Where a tractor's wheel bearing housing bolts to a 14.5 mm doubler, welded on the outside of the 6 mm side plate of its chain case, the plate needs backing against tipping: weight and side scrub put 1.5 kN m on it about a fore-and-aft axis, reversing in turns, shared by two of these parts. Measured from the axle's height, the case floor is 146 mm below and the underside of its roof 235 mm above; the plate's opening reaches 75 mm to each side of its centre, and the chain's pins pass 33.6 mm inboard of the plate. The inside is splashed with oil, and 800 are needed a year.

A plain bar on edge does this, cut by laser from 10 mm S355 and welded to the side plate and, at its ends, to the floor and the roof. It is 381 mm long, so it stands on the floor and meets the roof; the couple then leaves as two opposite forces at its ends instead of bending the thin plate.

It is 30 mm deep, which leaves 3.6 mm to the chain's pins. Each rib takes 0.75 kN m. The greatest bending is just above the axle: 0.75 × 235 / 381 = 0.46 kN m. Alone the rib would see about 310 MPa, too much for a load that reverses, but welded to an 82 mm strip of the side plate it forms a tee with a section modulus of about 3200 mm³, so its edge sees about 145 MPa.

There are no holes and no bends, so one blank serves all eight places.

The model, in CadQuery:

```python
"""Side rib, drawn upright: z is the height above the ground, with the axle at 450; x runs fore and aft."""

import cadquery as cq

CASE_T = 5
BELLY_T = 4
FLOOR_Z = 300
CASE_Z = 690
RIB_T = 10
SIDE_RIB_W = 30

rib = (
    cq.Workplane("XY", origin=(0, 0, FLOOR_Z + BELLY_T))
    .rect(RIB_T, SIDE_RIB_W)
    .extrude(CASE_Z - CASE_T - FLOOR_Z - BELLY_T)
)

result = rib
```
